Roof of a satellite display body; it carries about 2 kg of dummy antennas and sensors. Datum: body centre, x across, y rearward, in mm.

- Side walls: inner faces at x ±207.34. Front and rear panels: inner faces at y ±177.34, fitted after the roof.
- Three rails below, tapped M3 at x ±162, on y −170.99, −8.75 and 170.99.
- Fittings on top, held from below by 2.9 mm tapping screws:
  - feed deck: x −140 and 84, each at y −151 and −41
  - two masts: x −198 and −180, at y −158 and at y 100
  - rear tower: x 1 and 19, y 100
  - sun sensor: x 179 and 197, y −156
- An upright crest, 1.9 thick, locates by two tabs 30 wide, centred at x ±120, y −16.05.
- Indoors. It goes on with its fittings already mounted.
- Four needed yearly.

The rails support the roof at least every 180 mm and the fittings are light, so a thin flat sheet will do. I take 1.9 mm aluminium, laser-cut and sprayed. All features are through-cuts, so one cutting program makes the piece.

The sheet is 414.28 mm wide, which leaves 0.2 mm at each side wall to lower it in with its fittings on. From front to back it is the full 354.68 mm, because the end panels come later and close on its edges.

All 18 screw holes are 3.4 mm. That clears both the M3 screws into the rails and the 2.9 mm tapping screws from below, and one size avoids mix-ups.

Two slots of 30.4 × 2.2 mm take the crest's tabs. They hold it in line while its glue sets.

The part in CadQuery (millimetres):

```python
"""Top deck."""

import cadquery as cq

CLEAR = {3: 3.4, 4: 4.5, 5: 5.5, 6: 6.6}  # ISO 273 medium
BODY_W = 420
BODY_D = 360
WALL = 2.66
BAR = 12.7
LIGHT_WALL = 1.9  # of the bay wall, the rear wall, the top deck and its crest
IN_X = BODY_W / 2 - WALL
IN_Y = BODY_D / 2 - WALL
POST_Y = IN_Y - BAR / 2
RAIL_DECK_X = 162
BAY_Y = -17  # face of the bay wall
BAY_RAIL_Y = BAY_Y + LIGHT_WALL + BAR / 2
CREST_TAB_X = 120
CREST_TAB = 30
FEED_DECK, FEED_DECK_X = (236, 158, 65), -28
FEED_DECK_Y = BAY_Y - FEED_DECK[1] / 2
FEED_DECK_SCREWS = [(sx * (FEED_DECK[0] / 2 - 6), sy * 55) for sx in (-1, 1) for sy in (-1, 1)]
SCREW_PAIR = 9  # half the distance between a fitting's two screws
MASTS = [(-189, -158, 0), (-189, 100, 180)]  # x, y, heading
REAR_TOWER_AT = (10, 100)
SUN_SENSOR_AT = (188, -156)


def pair(x, y):
    return [(x - SCREW_PAIR, y), (x + SCREW_PAIR, y)]


BAY_RAIL_SCREWS = [(s * RAIL_DECK_X, BAY_RAIL_Y) for s in (-1, 1)]
EDGE_RAIL_SCREWS = [(sx * RAIL_DECK_X, sy * POST_Y) for sx in (-1, 1) for sy in (-1, 1)]
ROOF_SCREWS = [(FEED_DECK_X + x, FEED_DECK_Y + y) for x, y in FEED_DECK_SCREWS] + \
              [p for x, y, *_ in (*MASTS, REAR_TOWER_AT, SUN_SENSOR_AT) for p in pair(x, y)]


def make_top_deck():
    return (
        cq.Workplane("XY")
        .rect(2 * IN_X - 0.4, 2 * IN_Y)
        .pushPoints(BAY_RAIL_SCREWS + EDGE_RAIL_SCREWS + ROOF_SCREWS)
        .circle(CLEAR[3] / 2)
        .pushPoints([(s * CREST_TAB_X, BAY_Y + LIGHT_WALL / 2) for s in (-1, 1)])
        .rect(CREST_TAB + 0.4, LIGHT_WALL + 0.3)
        .extrude(LIGHT_WALL)
    )


result = make_top_deck()
```
